- Holds four flash capacitors lying side by side in a unit that is rolled about on castors.
- Datum: on the chassis' face, midway across the row, under the plane where the capacitors' insulating discs seat. x across, y toward their terminals, z up, in mm.
- Capacitors: 76 across, 143 long, 0.84 kg each; axes at z = 46, x = ±41 and ±123. An M12 stud on each base points to -y. It passes an insulating collar 16 across and 1.8 long, and takes a nylon nut.
- The cans are live, so they may touch metal only through their sleeves and these washers.
- Copper bars on the terminals add 0.6 kg.
- Capacitors are put in from above.
- Chassis threads: M4 at x = ±82, y = 23 and 83.
- Free width: x = -169 to 169.
- Still, dry air. 150 a year.

Each can needs its stud clamped and its far end carried, or it would hang from the stud and shake as the machine rolls. One bent sheet gives both supports: 2 mm galvanised steel, laser cut, screwed down and left unpainted.

- The wall at the studs is 70 mm high, with four 16.2 mm holes for the insulating collars. The collar is 1.8 mm long and the wall 2 mm thick, so the nut clamps the wall and not the collar's end.
- The other wall stands about 105 mm along the cans, well past their middle. Four arcs of 76.2 mm diameter are cut into it as saddles. It is 30 mm high, lower than the cans' axes, so they drop in from above and then slide into the holes. Sharp edges from the laser could cut the sleeves of the live cans as these drop in, slide and shake. So the corners where the arcs end have a radius of 2 mm, and both edges along the arcs and the wall's top are rounded to 0.5 mm, on the flat blank before it is bent.
- The cans lie 6 mm above the base, which clears the heads of the four M4 screws.
- The width is 336 mm, in a space of 338 mm.

The model, in build123d:

```python
"""Capacitor cradle. Here y counts from the outer face of the wall at the studs, so it is 2 mm more than from the brief's datum."""

from build123d import *

X, Y, Z = Vector(1, 0, 0), Vector(0, 1, 0), Vector(0, 0, 1)
DOWN = (Align.CENTER, Align.CENTER, Align.MAX)
CUT = Mode.SUBTRACT
T = 1.5
T2 = 2
CLEAR = {3: 3.4, 4: 4.5, 5: 5.5, 6: 6.6, 8: 9}
BANK_PITCH = 82
BANK_H = 46
CRADLE = (336, 110, 70)
CRADLE_SCREWS = (164, 60)
CAPACITOR_D = 76  # can
CAPACITOR_COLLAR = (16, 1.8)


def facing(at, way, across=None):
    """A place whose z points along way."""
    return Location(Plane(origin=at, z_dir=way, x_dir=across or (Y if abs(way.X) > 0.9 else X)))


def grid(dx, dy, nx=2, ny=2):
    return [Pos((i - (nx - 1) / 2) * dx, (j - (ny - 1) / 2) * dy) for i in range(nx) for j in range(ny)]


def on(bases, places):
    """Each of the places, on each of the bases."""
    return [base * place for base in (bases if isinstance(bases, list) else [bases]) for place in places]


def raised(places, by):
    return [place * Pos(0, 0, by) for place in places]


def holes(places, d, depth=T2):
    """Holes that enter at the places, against their z."""
    with Locations(*places):
        Cylinder(d / 2, depth, align=DOWN, mode=CUT)


def folded(points, t=T):
    """The section of a bent sheet. One face follows the points, and the metal lies to their left."""
    line = [Vector(*p) for p in points]
    ways = [(b - a).normalized() for a, b in zip(line, line[1:])]
    left = [Z.cross(way) for way in ways]
    other = [p + (a + b) * (t / (1 + a.dot(b))) for p, a, b in zip(line, left[:1] + left, left + left[-1:])]
    with BuildSketch() as section:
        Polygon(*[(p.X, p.Y) for p in line + other[::-1]], align=None)
        for k in range(1, len(line) - 1):
            radii = (2 * t, t) if ways[k - 1].cross(ways[k]).Z > 0 else (t, 2 * t)
            for corner, radius in zip((line[k], other[k]), radii):
                fillet(section.vertices().sort_by_distance(corner)[0], radius)
    return section.sketch


CAPACITORS = [facing(((k - 1.5) * BANK_PITCH, T2, BANK_H), Y, Z) for k in range(4)]
CRADLE_FIX = on(Pos(0, CRADLE[1] / 2), grid(*CRADLE_SCREWS))

width, depth, height = CRADLE
with BuildPart() as cradle:
    extrude(Plane.YZ * folded([(0, height), (0, 0), (depth, 0), (depth, 30)], T2), width / 2, both=True)
    holes(CAPACITORS, CAPACITOR_COLLAR[0] + 0.2)
    holes(raised(CAPACITORS, depth), CAPACITOR_D + 0.2, 2 * T2)
    holes(raised(CRADLE_FIX, T2), CLEAR[4])
    fillet(cradle.edges().filter_by(Axis.Y).group_by(Axis.Y)[-1].sort_by(Axis.X)[1:-1], T2)  # corners where the saddles end
    fillet(cradle.edges().filter_by(GeomType.CIRCLE).group_by(SortBy.RADIUS)[-1], 0.5)  # spares the cans' sleeves; it runs on along the wall's top

result = cradle.part
```
